A control box of about 55 kg sits under the end of a rail cart and slides out forward for service. It rides on two rails, one on each side, mirrored. Design the rail.

Datum: mid-length of the cradle, at the rail's outer lower corner. The cradle is 414 mm long, with an upright at each end. The box's 8 mm thick runners lie from 14 to 59 mm inboard. One M8 bolt per side goes down through the runner, 25 mm inboard and 182 mm forward, and a 5 mm bar lies under the rail there. Fully out, the box is 430 mm forward, and each rail's front end then carries about 420 N. A keeper welded to each rail at its rear end holds the runner's tail down there, with about 150 N, and a screw head under the runner stops against the rail's rear end. We need 120 a year, for a dusty hall.

The rail needs a flat to slide on and a wall to keep the runner from wandering off sideways. A 40 x 40 x 5 mm angle is both, so it is sawn from S235 stock at 414 mm and welded to the uprights. The lying leg gives the runner 26 mm of bearing; the standing leg leaves 9 mm beside it.

Strength is no issue. Half the box at mid-span makes 270 N x 414 / 4 = 28 N m, around 15 MPa. Drawn out, the load sits at the front end, at the upright, and the keeper's lift at the rear one.

Five millimetres is thin for an M8 thread, so hole and thread run on through the bar below, for 10 mm in all: after welding, the bar is drilled 6.8 mm through the rail's front hole, and the tap follows the rail's thread down. The left and right rails are mirrored, so I put a tapped hole at both ends, 182 mm from the middle. The same piece then fits either side.

CAD program (FreeCAD, mm):

```python
"""Cradle rail. Tapped at both ends, so that it serves either side. Its length runs along Z; X points inboard and Y up."""

import FreeCAD as App
import Part
from FreeCAD import Vector

ANGLE, ANGLE_T = 40, 5
CRADLE_X = 265
CRADLE_L = 414
FOOT_BOLT = (240, 182)  # two bolts go down through the runners' toes into the cradle, where a ratchet reaches them from the front
SIDES = (-1, 1)


def angle_section(z):
    corners = [(0, 0), (ANGLE, 0), (ANGLE, ANGLE_T), (ANGLE_T, ANGLE_T), (ANGLE_T, ANGLE), (0, ANGLE)]
    points = [Vector(x, y, z) for x, y in corners]
    return Part.Face(Part.makePolygon(points + points[:1]))


piece = angle_section(-CRADLE_L / 2).extrude(Vector(0, 0, CRADLE_L))
for s in SIDES:
    piece = piece.cut(Part.makeCylinder(8 / 2, ANGLE_T, Vector(CRADLE_X - FOOT_BOLT[0], 0, s * FOOT_BOLT[1]), Vector(0, 1, 0)))

result = piece
Part.show(result)
```
